- Handle by which one person pulls the right-hand rail, with a circuit breaker on it, 180 mm out of its cradle. Allow 100 N on this handle alone.
- Datum: x from the cradle's middle, y rearward from the side plate's front edge, z up from the cradle's underside.
- All places are given with the breaker connected. A screw drive first brings rail and handle 54 mm forward; only then is the rail free to be pulled by hand.
- It joins a flat pad on the rail: face at x 149.75, y 23 to 39, z 151 to 171.
- Between pad and hand lies a fixed guide bar: inner face at x 150, z 125 to 150. The breaker's fascia ends at x 144.
- Side plate: outer face at x 168. Its front edge is set back to y 18 between z 60 and 120, and further below that.
- A cross member stands at y 25, up to z 47. The front moulding ends at x 146.3, below z 51.
- Bare hands; dry indoor switchboard. 3,000 a year.

The hand needs room outside, but the rail can only be reached through the 6 mm between fascia and guide bar. So the handle is one piece of 3 mm S355: a grip across the side plate's front, and a strap folded back at x 146.75 to 149.75, which climbs past the guide bar with 0.25 mm to spare.

The grip is 79 high and reaches x 173, 5 beyond the side plate. Behind it 14 mm stay free while the breaker is connected, and 68 when the hand pulls. Lips at its top and bottom are turned back to y 16. They are stamped with the blank; the strap is folded afterwards on a brake. Bare fingers close round the grip's edge at x 173, and a square one would cut into them under the pull of 100 N. So this edge and the lips' ends are rounded by 1 mm on both faces of the sheet before plating. The handle's other edges are only broken, by tumbling before it is welded.

The strap's foot ends at y 22, 3 short of the cross member, and widens upward to reach the pad. The pull acts 74.5 below the pad's lower edge: 100 N x 74.5 = 7.5 N m on a section of 3 x 18 (162 mm³), or 46 MPa. The pull also acts 15 outside the strap's middle plane and twists it: 1.5 N m on 48 mm³, or 31 MPa of shear. Together that is at most 71 MPa, a fifth of the steel's 355. A small nose on the strap points forward. The handle is welded to the pad and zinc plated with the rail.

The part in CadQuery (millimetres):

```python
"""Right rail handle."""

import cadquery as cq

PLATE = 3
RAIL_X = (152.75, 158.75)

# edge views of the bent sheet: inside radius PLATE, outside radius 2 * PLATE
channel = (
    cq.Workplane("YZ", origin=(153.5, 0, 0))
    .moveTo(16, 37)
    .lineTo(7, 37)
    .tangentArcPoint((-2 * PLATE, 2 * PLATE))
    .lineTo(1, 110)
    .tangentArcPoint((2 * PLATE, 2 * PLATE))
    .lineTo(16, 116)
    .lineTo(16, 113)
    .lineTo(7, 113)
    .tangentArcPoint((-PLATE, -PLATE))
    .lineTo(4, 43)
    .tangentArcPoint((PLATE, -PLATE))
    .lineTo(16, 40)
    .close()
    .extrude(173 - 153.5)
    .faces(">X or >Y")  # the outer end and the lips' ends, rounded for bare fingers
    .edges()
    .fillet(1)
)

angle = (
    cq.Workplane("XY", origin=(0, 0, 43))
    .moveTo(160, 1)
    .lineTo(152.75, 1)
    .tangentArcPoint((-2 * PLATE, 2 * PLATE))
    .lineTo(146.75, 12)
    .lineTo(149.75, 12)
    .lineTo(149.75, 7)
    .tangentArcPoint((PLATE, -PLATE))
    .lineTo(160, 4)
    .close()
    .extrude(110 - 43)
)

# a third number at a corner rounds it
strap = [(10, 43), (22, 43), (22, 60), (40, 110), (40, 172, 3), (22, 172), (22, 146, 2), (9, 146, 2), (7, 152, 1.5), (0, 152, 1.5), (2, 138), (0, 126, 1.5), (20, 120, 2), (20, 110, 2), (10, 110)]
strap_x = RAIL_X[0] - 2 * PLATE
plate = (
    cq.Workplane("YZ", origin=(strap_x, 0, 0))
    .polyline([p[:2] for p in strap])
    .close()
    .extrude(PLATE)  # up to the pad on the rail
)
for y, z, *radius in strap:
    if radius:
        corner = cq.selectors.NearestToPointSelector((strap_x + PLATE / 2, y, z))
        plate = plate.edges(corner).fillet(radius[0])

result = channel.union(angle).union(plate)
```
